Driven pulley for the belt drives at knee and ankle; one design must serve both. The motor's pulley has 20 teeth for a 5 mm pitch HTD belt, 10 mm wide, and we want a reduction of 1.5.

Count from the outer face of the shaft's end bearing. The shaft is 10 mm in diameter and ends at 14.5 mm, with an M4 thread in its end. It carries a 3 × 3 × 10 mm key centred at 8 mm, sunk 1.8 mm. The bearing's inner ring is 15 mm over its outside on the smaller joint. Around it a fixed lip stands out 2 mm, with a 22 mm opening. The motor pulley's teeth lie from 4.5 to 16.5 mm.

A separate outer flange closes the far end, so the belt can be slid off. It centres in your bore.

The belt pulls up to 240 N, at about 3,200 rpm, in an open indoor drive. Four a year.

A reduction of 1.5 from 20 teeth means 30, which gives 46.6 mm over the tips. The toothed face is 12 mm wide, so the 10 mm belt has a millimetre on each side.

The pulley has to rest on the bearing's inner ring without touching the fixed lip. A 15 mm hub, 3 mm long, passes through the 22 mm opening and holds the inner flange 1 mm clear of the lip. That flange is 1.5 mm thick, 52 mm across and in one piece with the pulley. The total length of 16.5 mm stands 2 mm past the shaft, so the end screw clamps the pulley and not the shaft.

At 240 N the shaft gets 5.7 N m, which puts about 1,150 N on the key. With roughly 8 mm² of contact in the hub, that is near 140 MPa, and 7075-T6 takes it easily.

The blank is turned, the grooves are milled and the keyway is broached right through.

CAD program (CadQuery, mm):

```python
"""Joint pulley."""

import math
import cadquery as cq

SHAFT = 10
KEY = (3, 10, 1.8)
BELT_PITCH = 5
PITCH_LINE = 0.57
JOINT_TEETH = 30
GROOVE = 3.2
GROOVE_DEPTH = 2.2
TIP_R = 0.4
PULLEY_HUB = 3
PULLEY_RIM = 1.5
PULLEY_W = 12


def key_way_top():
    return SHAFT / 2 + KEY[0] - KEY[2] + 0.2


def key_way(z0, z1):
    """A DIN 6885 keyway in a hub, toward +x."""
    return (
        cq.Workplane("XY", origin=(0, 0, z0))
        .center(key_way_top() / 2, 0)
        .rect(key_way_top(), KEY[0])
        .extrude(z1 - z0)
    )


def tip_d(teeth):
    return teeth * BELT_PITCH / math.pi - 2 * PITCH_LINE


def pulley(teeth):
    """For an HTD 5M belt; the inner flange is part of it."""
    d, foot, top = tip_d(teeth), PULLEY_HUB + PULLEY_RIM, PULLEY_HUB + PULLEY_RIM + PULLEY_W

    hub = (
        cq.Workplane("XY")
        .circle(15 / 2)
        .extrude(PULLEY_HUB)
        .faces("<Z")
        .edges()
        .chamfer(0.3)
    )
    flange = (
        cq.Workplane("XY", origin=(0, 0, PULLEY_HUB))
        .circle(round(d + 5) / 2)
        .extrude(PULLEY_RIM)
        .faces(">Z")
        .edges()
        .chamfer(0.3)
    )
    toothed = (
        cq.Workplane("XY", origin=(0, 0, foot))
        .circle(d / 2)
        .extrude(PULLEY_W)
        .polarArray(d / 2 - GROOVE_DEPTH + GROOVE, 0, 360, teeth)
        .slot2D(2 * GROOVE, GROOVE)
        .cutBlind(PULLEY_W)
        .edges("|Z")
        .filter(lambda e: math.hypot(e.Center().x, e.Center().y) > d / 2 - 0.01)
        .fillet(TIP_R)
    )
    bore = (
        cq.Workplane("XZ")
        .polyline([
            (0, 0),
            (SHAFT / 2 + 0.3, 0),
            (SHAFT / 2, 0.3),
            (SHAFT / 2, top - 0.3),
            (SHAFT / 2 + 0.3, top),
            (0, top),
        ])
        .close()
        .revolve(360, (0, 0), (0, 1))
    )
    return hub.union(flange).union(toothed).cut(bore).cut(key_way(0, top))


result = pulley(JOINT_TEETH)
```
